- 400 a year. Two of these carry each door of a control cabinet, one at the top and one at the bottom.
- Stack from outside: box wall 2 mm, a 2 mm gap with a 1.6 mm plastic washer in it, door edge 2 mm. The holes in wall and door are 6 mm before the powder coat, which is about 0.07 thick.
- A door weighs up to 4 kg, its centre 180 mm from the hinge line; the pins are about 270 apart. Side pull per pin: 39 x 180 / 270 = 26 N. When someone pushes the open door against its stop, the upper pin takes up to 350 N.
- Free room with the cabinet in its opening: 4 mm outside the wall, 5 mm inside the door's edge.
- The door must come off with hand tools once the cabinet is out of that opening.
- Dust, and paint that gets rubbed off in the holes.

Strength is easily had: 350 N, bending a 5.8 mm pin over the 4 mm between the middles of wall and door edge, gives 73 MPa. Wear and rust matter more, because the paint in the holes won't last. So it is stainless 303, which also turns freely.

The shank is 5.8 for the 6 mm holes. The coat narrows them to 6 - 2 x 0.07 = 5.86, which is 0.04 too tight for a 5.9 shank. At 5.8 the pin has 0.06 play in the painted holes, and still goes in where the coat is 0.09 thick, so nobody has to drill them out and bare their steel. Where the paint wears off, the play grows to 0.2. A head, 10 across and only 1.5 thick, stays within the room outside. The stack is 6 mm, and a groove for a standard 5 mm retaining washer starts at 6.2, which leaves 0.2 play on the bare sheet. The coat on the wall's outside and on the door edge's inside takes 2 x 0.07 = 0.14 of that, so 0.06 is left to keep the door from binding. The groove is 0.75 wide, and the pin ends 3 mm past the stack with a 0.4 chamfer.

Head, shank and groove are cut in one holding and the pin is parted off. With the cabinet out of its opening, the clip pulls off with pliers and the pin slides out.

The part in CadQuery (millimetres):

```python
"""Hinge pin."""

import cadquery as cq

HINGE_D = 6
HINGE_HEAD, HINGE_GRIP = (10, 1.5), 6
CLIP_GROOVE, CLIP_PLAY, CLIP_TIP = (5, 0.75), 0.2, 3  # for a retaining washer DIN 6799 5

grip = HINGE_GRIP

groove_d, groove_w = CLIP_GROOVE
groove_at = grip + CLIP_PLAY

groove = (
    cq.Workplane("XY", origin=(0, 0, -groove_at - groove_w))
    .circle(HINGE_D)
    .circle(groove_d / 2)
    .extrude(groove_w)
)

result = (
    cq.Workplane("XY", origin=(0, 0, -grip - CLIP_TIP))
    .circle((HINGE_D - 0.2) / 2)  # the powder coat narrows the holes by 0.14
    .extrude(grip + CLIP_TIP)
    .faces("<Z")
    .edges()
    .chamfer(0.4)
    .faces(">Z")
    .workplane()
    .circle(HINGE_HEAD[0] / 2)
    .extrude(HINGE_HEAD[1])
    .cut(groove)
)
```
